In a rolling camera head, a 12 mm gear motor turns an 18-tooth pinion round a fixed 50-tooth gear, both of module 0.5. This piece holds the motor to the head's body and sets that mesh. The body offers a flat seat in a 50 mm bore centred on the big gear's axis, with M3 threads 21 mm to each side. The motor has a 4 mm pilot and two M1.6 threads, 4.5 mm either side of its shaft. The gear starts 4 mm behind the seat, and its lock nut, 22 mm over the corners, turns in the plane just behind the seat. A position sensor needs an M2 screw 15 mm from the axis, opposite the motor. A rubber coupling needs two M2 fixings, diagonally opposite: one 8 mm toward the motor and 12 mm to one side of the axis, the other its mirror through the axis. The tooth force is about 50 N at most. It is dry inside; 200 a year.

The mesh depends on one distance: half of 0.5 × (50 + 18), or 17 mm from gear axis to motor shaft. I locate the plate by its rim, 49.95 mm in the 50 mm bore, so that it can shift by no more than 0.025 mm from centre. The motor's 4 mm pilot hole is reamed at 17 mm. The two M3 screws only clamp.

That asks for a true rim, so the disc is turned from 304 bar. It is 2 mm thick, which leaves 2 mm to the gear and gives the coupling's M2 threads five turns.

A 24 mm hole in the middle lets the lock nut turn with 1 mm to spare. It leaves 3 mm of metal to the pilot hole and 1.4 mm to the coupling's threads, which carry next to nothing. The sensor's hole is 2.4 mm, so the sensor can be nudged before its screw is tightened.

The model, in CadQuery:

```python
"""Motor plate."""

import cadquery as cq

CLEARANCE = {1.6: 1.8, 2: 2.4, 2.5: 2.9, 3: 3.4, 4: 4.5}  # ISO 273 medium
RUN = 0.05
SIDES = (-1, 1)  # both ways along y
PLATE_D = 50
PLATE_T = 2
PLATE_SCREW_Y = 21
HEAD_MODULE = 0.5
ROLL_TEETH = 50
ROLL_PINION_TEETH = 18
ROLL_MOTOR_Z = HEAD_MODULE * (ROLL_TEETH + ROLL_PINION_TEETH) / 2
COUPLING_POSTS = [(8, 12), (-8, -12)]
PLATE_HOLE, ROLL_SENSOR_AT = 24, (-15, 0)
N20_PILOT = 4
N20_SCREWS = 9

plate = (
    cq.Workplane("XY")
    .circle((PLATE_D - RUN) / 2)
    .extrude(PLATE_T)
    .faces(">Z")
    .workplane(origin=(0, 0, 0))
    .pushPoints([(0, 0)])
    .hole(PLATE_HOLE)
    .pushPoints([(ROLL_MOTOR_Z, 0)])
    .hole(N20_PILOT)
    .pushPoints([(ROLL_MOTOR_Z, s * N20_SCREWS / 2) for s in SIDES])
    .hole(CLEARANCE[1.6])
    .pushPoints([(0, s * PLATE_SCREW_Y) for s in SIDES])
    .hole(CLEARANCE[3])
    .pushPoints(COUPLING_POSTS)
    .hole(2)  # M2
    .pushPoints([ROLL_SENSOR_AT])
    .hole(CLEARANCE[2])
)

result = plate
```
